- Job: grips the end of an aluminium power cable when pressed, and passes its current and pull to a copper terminal piece.
- Datum: centre of the open mouth, axis along the cable.
- Cable: 240 mm² stranded or 300 mm² solid, 18 to 20.3 mm across, pushed in by hand.
- Press tool: hexagonal die for a 32.5 mm round outside.
- Far end: joined face to face with a solid copper neck, 21 mm round, on the same axis. The joint is made hot under a 35 kN push, and its rim is then trimmed on a lathe. It lies no more than 105 mm from the mouth.
- Mouth: also takes a soft plug with a 21.4 mm skirt and a 23.5 mm lip that rests on a 45° seat.
- Loads: 400 A steady, 22.6 kA for 1 s, pull in test 9.6 kN on the 240 mm² cable and 12 kN on the 300 mm² (40 N per mm²).
- Damp air, -40 to 100 °C. No water may pass through to the cable.
- 50,000 a year.

The wall has to flow round the strands, so I choose annealed 1350 aluminium, the cable's own kind of metal. The die fixes the outside at 32.5 mm. A 21 mm bore clears the largest conductor by 0.7 mm and leaves a 5.75 mm wall.

The 35 kN push would put 72 MPa on that 483 mm² wall, far above soft aluminium's yield. So the piece starts as solid bar, is joined, and only then is turned to shape and drilled. Even a solid 32.5 mm bar sees 42 MPa, above its yield of about 28 MPa, so the collet must grip it close behind the joint; the turning takes off any swelling.

The bore runs 75 mm deep, under four diameters, so a stock 140° drill does it and its point can stay. At 9.6 kN an 18 mm conductor needs about 2.3 MPa of grip over that depth; at 12 kN the 300 mm² solid, 19.5 mm across, needs about 2.6 MPa. The 21 mm stub then carries 35 MPa, so it may stretch a little in that test, but it breaks only at about 80 MPa. Beyond the point, 9.2 mm of solid metal blocks water.

A 35° shoulder brings the outside down to a 21 mm stub, 1.5 mm long with its radius, that matches the copper. The 2.5 mm chamfer at the mouth gathers strands and seats the plug's lip.

CAD program (build123d, mm):

```python
"""Barrel. Aluminium crimp barrel with a blind bore; origin in the middle of the mouth."""

from math import radians, tan
from build123d import *

BARREL_D = 32.5  # for the DIN 48083 hexagonal die, code 32
BARREL_L = 88  # mouth to weld, as faced after welding
BORE_D = 21
BORE_DEPTH = 75
DRILL_POINT = 140  # a stock carbide drill
ENTRY_CHAMFER = 2.5
MOUTH_R = 2
NECK_D = 21
STUB_L = 1.5
SHOULDER_ANGLE = 35
SHOULDER_R = 1
NECK_R = NECK_D / 2
BORE_R = BORE_D / 2
STUB_Z = BARREL_L - STUB_L
SHOULDER_Z = STUB_Z - (BARREL_D / 2 - NECK_R) * tan(radians(SHOULDER_ANGLE))
BORE_TIP = BORE_DEPTH + BORE_R / tan(radians(DRILL_POINT / 2))

with BuildPart() as barrel:
    with BuildSketch(Plane.XZ) as section:
        Polygon((BORE_R + ENTRY_CHAMFER, 0), (BARREL_D / 2, 0), (BARREL_D / 2, SHOULDER_Z),
                (NECK_R, STUB_Z), (NECK_R, BARREL_L), (0, BARREL_L),
                (0, BORE_TIP), (BORE_R, BORE_DEPTH), (BORE_R, ENTRY_CHAMFER), align=None)
        fillet(section.vertices().filter_by(lambda v: v.X > 0 and BORE_TIP < v.Y < BARREL_L), SHOULDER_R)
        fillet(section.vertices().sort_by_distance((BARREL_D / 2, 0))[0], MOUTH_R)
    revolve(axis=Axis.Z)

result = barrel.part
```
